The handle of a hand pump ends in a sawn steel tube, 20.6 mm outside and powder coated. It needs something to hold.

- The user pushes down with up to 420 N, some 250 times for a full ram travel, often with oily hands or gloves.
- The load is taken with the middle of the hand 46 mm from the tube's end.
- It must cover the tube's open end.
- It must stay put without glue or screws, and go on by hand at assembly.
- Mineral oil, grease, damp and frost.
- 2,000 a year, at the lowest cost that lasts.

Oil decides the material: NBR rubber hardly swells in it, and it stretches over the tube. The bore is 19.6 mm, 1 mm under the tube, so the grip holds itself on.

It is 100 mm long, enough for a gloved hand, with its middle 46 mm from the tube's end. The outside is 26 mm, which leaves a wall of 3.2 mm that cures evenly. A 4 mm end wall covers the sawn edge, and its rim is rounded to 2 mm.

Sixteen grooves, 0.8 mm deep, give oily fingers an edge against twisting. They run lengthwise from end to end, so the part draws straight out of a one-piece cavity. A core pin forms the bore, and the mould parts at the open mouth. That is about the simplest rubber mould there is, which suits 2,000 a year.

The model, in OpenSCAD:

```openscad
// Grip.

$fn = 96;

handle_d = 20.637;
grip_d = 26;
grip_l = 100;
grip_end = 4;
grip_ribs = 16;
grip_fillet = 2;
rib_r = 1.6;
rib_offset = 0.8;
eps = 0.01;

module grip() {
    r = grip_d / 2 - grip_fillet;
    z = grip_l - grip_fillet;
    rotate_extrude()
        polygon(concat(
            [[0, 0], [grip_d / 2, 0]],
            [for (a = [0 : 5 : 90]) [r + grip_fillet * cos(a), z + grip_fillet * sin(a)]],
            [[0, grip_l]]
        ));
}

module ribs() {
    for (i = [0 : grip_ribs - 1])
        rotate([0, 0, i * 360 / grip_ribs])
            translate([grip_d / 2 + rib_offset, 0, -eps])
                cylinder(r = rib_r, h = grip_l + 2 * eps);
}

module bore() {
    translate([0, 0, -eps])
        cylinder(d = handle_d - 1, h = grip_l - grip_end + eps);  // stretched over the handle
}

translate([0, 0, grip_end - grip_l])
    difference() {
        grip();
        ribs();
        bore();
    }
```
